This housing holds the driven end of a 25 mm ball screw and lines its servo up with it. Datum: the screw's axis, and the shoulder where its bearings start. Distances run from there toward the motor.

- Two angular-contact bearings, 20 x 42 x 12, side by side from 0. They carry 1.6 kN of thrust. A cap with four M4 screws at ±20 x ±20 mm clamps them.
- An end-stop blow of 4 kN on the cap, toward the motor.
- A 30 mm locknut behind the bearings, tightened from the motor side.
- The screw ends at 56. The servo's shaft reaches 35 past its flange and must stay 3 clear.
- Servo: 80 square, spigot 70, four M6 on a 90 circle.
- Coupling: 40 diameter, with clamp screws at 45.5 and 78.5, 14.75 to the right of the axis (seen from the motor, seat below), tightened from the side away from the seat.
- Mounting seat 48 from the axis, with holes at ±30, at 23 and 71.
- 40 a year.

Bearings and servo must share one axis, so a single block holds both. It is milled from 6061-T6, and the bearing seat is bored. The length follows from the shafts: 56 + 3 + 35 = 94 mm.

The recess for the servo's 70 mm spigot is bored to 70 H7. With an h7 spigot the play is at most 0.06 mm, so the servo sits within 0.03 mm of the recess's axis; a 70.3 mm recess would let it sit 0.15 mm off. The block is turned round for this cut, and clocked in on the 36 mm bore behind the bearings, which is bored in one clamping with their seat.

The 42 mm seat ends at a 4 mm thick shoulder with a 36 mm bore, which backs the outer rings and lets the locknut through. The block's face is cut back 0.2 mm, so the bearings stand proud and the cap clamps them, not the block.

Behind the shoulder the bore opens to 46 mm. That gives the coupling 3 mm all round and lets a socket reach the locknut. Two 7 mm holes in the side opposite the seat line up with the clamp screws, so the coupling can be tightened after the servo is on.

Four M6 threads, 13 mm deep, hold the block to its seat. The 4 kN blow acts 48 mm above it, and rows 48 mm apart turn that into about 2 kN a screw.

CAD program (OpenSCAD, mm):

```openscad
// Y motor housing. The origin is the brief's datum, but z runs away from the motor, so the brief's distances are negative here; the mounting seat lies at y = -48.

$fn = 96;
eps = 0.01;

// servo
servo = 80;
spigot = 50 + 20;
servo_circle = 90;
shaft = 19;

// housing
half = servo / 2;
seat = 48;
length = 94;
rows = 48;
base = 30;
room = 46;
cap = 20;

// bearings
outer = 42;
width = 12;
abutment = 36;
BEARING_SHOULDER = 4;
bearings_end = -2 * width;

// coupling
KEY_HOLE = 7;
HUB_L = 13;
LOCKNUT_L = 11;
coupling = 40;
coupling_l = length + bearings_end - 24;
coupling_z = bearings_end - LOCKNUT_L - 4;
hub_screw_x = (coupling + shaft) / 4;

// A hole from z = 0 up, open at the bottom.
module hole(d, depth) {
    translate([0, 0, -eps])
        cylinder(d = d, h = depth + eps);
}

// Blind threads, with the tap drill three pitches deeper.
module tapped(m, depth, pitch) {
    hole(m, depth);
    hole(m - pitch, depth + 3 * pitch);
}

difference() {
    translate([-half, -seat, -length])
        cube([2 * half, seat + half, length - 0.2]);

    mirror([0, 0, 1]) {
        hole(outer, 2 * width);
        hole(abutment, length - 1);
    }

    translate([0, 0, -length]) {
        hole(room, length - 2 * width - BEARING_SHOULDER);  // a socket reaches the locknut through this room
        hole(spigot, 4);  // H7, bored true to the bearing seat: it centres the servo
    }

    // a key reaches each of the coupling's screws
    for (z = [HUB_L / 2, coupling_l - HUB_L / 2])
        translate([-hub_screw_x, half, coupling_z - z])
            rotate([90, 0, 0])
                hole(KEY_HOLE, half);

    // servo screws
    for (a = [45 : 90 : 315])
        rotate([0, 0, a])
            translate([servo_circle / 2, 0, -length])
                tapped(6, 12, 1);

    // bearing cap screws
    for (x = [-cap, cap], y = [-cap, cap])
        translate([x, y, 0])
            mirror([0, 0, 1])
                tapped(4, 9, 0.7);

    // threads in the mounting seat
    for (x = [-base, base], s = [-1, 1])
        translate([x, -seat, (s * rows - length) / 2])
            rotate([-90, 0, 0])
                tapped(6, 13, 1);
}
```
